- Turns with the knob's shaft, carries the sliding contacts and forms the clicks.
- Datum: shaft axis, board top (z = 0).
- Shaft: blade of 3.4 mm round with flats 1.8 mm apart, tip at z 2.8; slides 0.5 mm down when pressed. Its wider part then reaches z 4.2. At most 3° of slack.
- A 1.7 x 3 mm pusher slides under the blade, down to the domes, whose top is at z 1.65.
- Base, glass-filled polyamide: four pads with tops at z 1.95, inner faces on a 5.8 mm circle; room 9.6 mm across.
- Contact plate below: 0.08 mm thick, four 0.72 mm holes at radius 3.95 mm, the first at -64° from a finger.
- Spring above: two opposite bumps, radius 3.4 to 4.55 mm, 0.3 to 0.7 N each; its window is 5 mm between flats. Rests come every 18°, one of them with a finger on the bumps' line.
- Bushing opening above z 3.6: 5 mm.
- Damp, up to 40 °C. 500,000 a year.

Unfilled PA6 slides well against a steel spring, and its pegs can be staked with heat. It also swells more than the glass-filled base, so the spigot is 5.68 mm in the 5.8 mm bearing: I estimate that damp heat takes 0.09 of the 0.12 mm.

The disc is 8.9 mm across and rests on the pads at z 1.95. It clears the room's wall by 0.35 mm, which leaves space for the gate mark on its rim. Twenty ridges on top have 35° flanks and round crests, which rise outward by 4° to meet the tilted bumps along a line.

The slot is 1.85 mm wide, and 0.05 mm of play at 1.44 mm radius gives 2° of slack. It goes right through, so both the blade and the pusher slide in it, and its top edge is chamfered to lead the blade in. The 4.5 mm hub lengthens the slot up to z 4 and passes through the spring's window. Ridges and slot are open along the mould's pull.

CAD program (FreeCAD, mm):

```python
"""Rotor."""

import FreeCAD as App
import Part
from FreeCAD import Vector
from math import cos, radians, sin, tan

PLAY = 0.1
POCKET_Z = 1.2
BEARING_D = 5.8
PULSES, FINGERS = 20, 4
CYCLE = 360 / PULSES
DRIVE_D, DRIVE_W, DRIVE_PLAY = 3.4, 1.8, 0.05                   # a blade with 2 degrees of backlash
LEAD_IN = 0.15
ROTOR_D, ROTOR_Z, DISC_Z, HUB_D, HUB_Z = 8.9, 1.95, 2.5, 4.5, 4
SPIGOT_D, SPIGOT_H = BEARING_D - 0.12, 0.3                      # the play lets the polyamide swell with damp and heat
RIDGE_IN, RIDGE_Z, RIDGE_R, RIDGE_FLANK, RIDGE_TILT = 3.7, 2.9, 0.1, 35, 4
PEG_D = 0.7
HEAD_D = 1.1
HEAD_H = 0.15
WIPER_PEG_R = 3.95
WIPER_T = 0.08
SPOKE_ANGLE = -64
WINDOW_L = 6.8
DOMES = 2
DOME_RISE = 0.33
DOME_T = 0.06
PIP_Z = POCKET_Z + DOME_RISE + DOMES * DOME_T

ORIGIN, Z_AXIS = Vector(0, 0, 0), Vector(0, 0, 1)


def flatted(d, across, height):
    blade = Part.makeBox(across, 2 * d, height, Vector(-across / 2, -d, 0))
    return Part.makeCylinder(d / 2, height).common(blade)


def peg(sheet_t, staked):
    """Points down from z = 0, through a sheet; staking spreads its end into a head."""
    length = sheet_t + (0 if staked else HEAD_H * (HEAD_D / PEG_D) ** 2)
    p = Part.makeCylinder(PEG_D / 2, length, Vector(0, 0, -length))
    if staked:
        p = p.fuse(Part.makeCylinder(HEAD_D / 2, HEAD_H, Vector(0, 0, -sheet_t - HEAD_H)))
    return p


def ridge():
    """Its round crest rises outward as a lifted bump does, so that the two touch along a line."""
    rim, flank = ROTOR_D / 2, radians(RIDGE_FLANK)
    point, depth = RIDGE_R / cos(flank) - RIDGE_R, RIDGE_Z - DISC_Z + PLAY
    half = (point + depth) / tan(flank)
    crest_x, crest_y = RIDGE_R * sin(flank), RIDGE_R * cos(flank) - RIDGE_R
    reach = rim - RIDGE_IN
    left, right = Vector(-reach, -crest_x, crest_y), Vector(-reach, crest_x, crest_y)
    sides = Part.makePolygon([left, Vector(-reach, -half, -depth), Vector(-reach, half, -depth), right])
    crest = Part.Arc(right, Vector(-reach, 0, 0), left).toShape()
    bar = Part.Face(Part.Wire(sides.Edges + [crest])).extrude(Vector(2 * reach, 0, 0))
    return bar.rotated(ORIGIN, Vector(0, 1, 0), -RIDGE_TILT).translated(Vector((RIDGE_IN + rim) / 2, 0, RIDGE_Z))


staked = True

rim, spigot, low = ROTOR_D / 2, SPIGOT_D / 2, ROTOR_Z - SPIGOT_H
blank = rim + 0.2                                               # the disc and its ridges are trimmed to the rim together

one_ridge = ridge()
ridges = [one_ridge.rotated(ORIGIN, Z_AXIS, CYCLE / 2 + i * CYCLE) for i in range(PULSES)]
ridges = ridges[0].multiFuse(ridges[1:]).cut(Part.makeCylinder(RIDGE_IN, HUB_Z))

# the disc stands on the base's bearing; the spigot runs in it and shuts the domes in
profile = [
    (0, PIP_Z + 2 * PLAY), (spigot - PLAY, low), (spigot, low + PLAY / 2), (spigot, ROTOR_Z), (blank, ROTOR_Z), (blank, DISC_Z),
    (WINDOW_L / 2 - 2 * PLAY, DISC_Z), (HUB_D / 2, RIDGE_Z), (HUB_D / 2, HUB_Z), (0, HUB_Z),
]
outline = Part.makePolygon([Vector(x, 0, z) for x, z in profile + profile[:1]])
p = Part.Face(outline).revolve(ORIGIN, Z_AXIS, 360)
p = p.fuse(ridges).common(Part.makeCylinder(rim, 2 * HUB_Z))
p = p.cut(flatted(DRIVE_D + 2 * PLAY, DRIVE_W + DRIVE_PLAY, HUB_Z))

# the drive hole's edges are all shorter than the hub's rim
top = max(p.Faces, key=lambda f: f.CenterOfMass.z)
p = p.makeChamfer(LEAD_IN, [e for e in top.Edges if e.Length < HUB_D])

wiper_peg = peg(WIPER_T, staked).translated(Vector(WIPER_PEG_R, 0, ROTOR_Z))
for i in range(FINGERS):
    p = p.fuse(wiper_peg.rotated(ORIGIN, Z_AXIS, SPOKE_ANGLE + i * 360 / FINGERS))

result = p
Part.show(result)
```
